The robot's cast base is a hollow drum, open underneath, with cables lying inside. We need something to shut it from below. Take the drum's axis and its underside as datum. The drum's wall runs from radius 263 to 290 mm. Eight M5 threads, 10 mm deep, lie in the wall at radius 276, in pairs 13° to either side of 0, 90, 180 and 270°. Four feet, 210 mm wide, stand at 45° between them; their soles begin at radius 296 and reach the floor 10 mm below the datum. The lowest cable hangs 5 mm above the datum. Nothing but the part's own weight loads it. The hall is dry, but the robot is rated IP 40: no wire of 1 mm may get in. Quantity: 300 a year.

Only 10 mm lies between drum and floor, and the part carries nothing, so a flat sheet is enough. It is 1.5 mm DC01, laser cut and powder coated. With an M5 button head of 2.75 mm under it, 5.75 mm of air remains above the floor.

The disc has a radius of 286 mm, so that it ends under the drum's wall but short of its outer edge at 290. The eight 5.5 mm holes sit 10 mm in from its rim. There are no bends or ribs: held at four sides, the sheet sags by about half a millimetre, well clear of the floor.

IP 40 asks for a full disc. Were its edge cut back to 262 at the feet, inside the bore of 263, a slot of 1 mm would stay open at each, and the screws' play of 0.25 mm could widen it to 1.25. The full disc laps the wall by 23 mm all round, and still clears the soles by 10. Between the screws on either side of a foot its rim hangs by about 0.2 mm, which leaves 0.8 for an uneven wall before a wire of 1 mm gets in.

The part in FreeCAD (millimetres):

```python
"""Floor cover. Shuts the base from below, and laps the drum's wall all round. z = 0 is the drum's underside, and z points down to the floor."""

from math import cos, radians, sin

import FreeCAD as App
import Part
from FreeCAD import Vector

CLEAR = {3: 3.4, 4: 4.5, 5: 5.5, 6: 6.6, 8: 9, 10: 11, 12: 13.5, 14: 15.5, 16: 17.5, 20: 22}
COVER_R, COVER_SHEET = 286, 1.5


def polar(r, angle):
    return r * cos(radians(angle)), r * sin(radians(angle))


def groups_of(count, each, d, first, pitch):
    return [polar(d / 2, first + 360 * k / count + (n - (each - 1) / 2) * pitch) for k in range(count) for n in range(each)]


COVER_SCREWS = groups_of(4, 2, 552, 0, 26)


def plate(blank, thick, *holes):
    """A flat piece with holes (diameter, places)."""
    drills = [Part.makeCylinder(d / 2, thick + 2, Vector(x, y, -1)) for d, spots in holes for x, y in spots]
    return blank.cut(drills)


disc = Part.makeCylinder(COVER_R, COVER_SHEET)  # whole at the feet too, where a smaller disc would leave a slot beside the drum's bore

result = plate(disc, COVER_SHEET, (CLEAR[5], COVER_SCREWS))
Part.show(result)
```
